A spherical plain bearing sits in a post and lets a linear actuator swivel. Please design what keeps it from coming out at the front.

Measure from the bearing's centre, forward. The outer ring is 26 mm across and its front face is at 4.5 mm, where its opening is 20 mm. It lies in a 26 mm bore whose mouth, the post's front face, is at 6 mm. The post's head is 44 mm across and has four M3 threads, 8 mm deep, on the diagonals 17.5 mm from the centre.

An 18 mm sleeve runs forward through the middle from 6 mm on. It swings 5.4° in use, and the bearing itself allows 8°. The actuator pulls forward with up to 220 N. We need 10 a year, for indoor use.

The pull is light, 220 / 4 = 55 N a screw, so the swinging sleeve decides the shape.

The collar is a ring turned from C360 brass, which cuts cleanly and needs no coating indoors. A 25.9 mm spigot enters the post's bore by 1.5 mm and reaches the bearing's outer ring. In front of it a 43 mm flange, 5 mm thick, lies on the post, just inside the edge of its head.

The bore is 22 mm. At the collar's front face, 11 mm from the centre, a sleeve tilted 8° reaches a radius of 9 / cos 8° + 11 tan 8° = 10.6 mm, so it still clears the 11 mm radius. The bore also leaves 1.6 mm of spigot face to bear on the outer ring, without touching the ball.

Four 3.4 mm holes take M3 cap screws, with their heads sunk 2 mm.

The part in build123d (millimetres):

```python
"""Bearing collar."""

import math
from build123d import *

CLEAR = {2: 2.2, 3: 3.4, 4: 4.5, 5: 5.5, 6: 6.6}
POST_T = 12
SWIVEL_D = 26
SWIVEL_OUTER_W = 9
COLLAR_D, COLLAR_T, COLLAR_BORE, COLLAR_SCREW_R, COLLAR_SCREW_SINK = 43, 5, 22, 17.5, 2
DOWN = (Align.CENTER, Align.CENTER, Align.MAX)
TO_X = Rot(0, 90, 0)


def polar(r, angle):
    return r * math.cos(math.radians(angle)), r * math.sin(math.radians(angle))


def diagonals(r):
    return [polar(r, 45 + 90 * k) for k in range(4)]


def outline(points, plane=Plane.XY):
    """A closed sketch through points (u, v). A third number reaches the point on an arc of that radius, positive if clockwise."""
    with BuildSketch(plane) as sketch:
        with BuildLine():
            for a, b in zip(points, [*points[1:], points[0]]):
                if len(b) == 3:
                    RadiusArc(a[:2], b[:2], b[2])
                elif math.dist(a[:2], b) > 1e-6:
                    Line(a[:2], b)
        make_face()
    return sketch.sketch


def drilled(d, depth, lead_in=0.0):
    """A hole down from each current location."""
    Cylinder(d / 2, depth, align=DOWN, mode=Mode.SUBTRACT)
    if lead_in:
        Cone(d / 2, d / 2 + lead_in, lead_in, align=DOWN, mode=Mode.SUBTRACT)


COLLAR_FACE = POST_T / 2 + COLLAR_T
COLLAR_OUTSIDE = [(SWIVEL_OUTER_W / 2, SWIVEL_D / 2 - 0.35), (SWIVEL_OUTER_W / 2 + 0.3, SWIVEL_D / 2 - 0.05), (POST_T / 2, SWIVEL_D / 2 - 0.05), (POST_T / 2, COLLAR_D / 2), (COLLAR_FACE - 0.5, COLLAR_D / 2), (COLLAR_FACE, COLLAR_D / 2 - 0.5)]

with BuildPart() as collar:
    revolve(outline([*COLLAR_OUTSIDE, (COLLAR_FACE, COLLAR_BORE / 2), (SWIVEL_OUTER_W / 2, COLLAR_BORE / 2)]), Axis.X)
    with Locations(*[Pos(COLLAR_FACE, y, z) * TO_X for y, z in diagonals(COLLAR_SCREW_R)]):
        drilled(CLEAR[3], COLLAR_T)
        drilled(6, COLLAR_SCREW_SINK)

result = collar.part
```
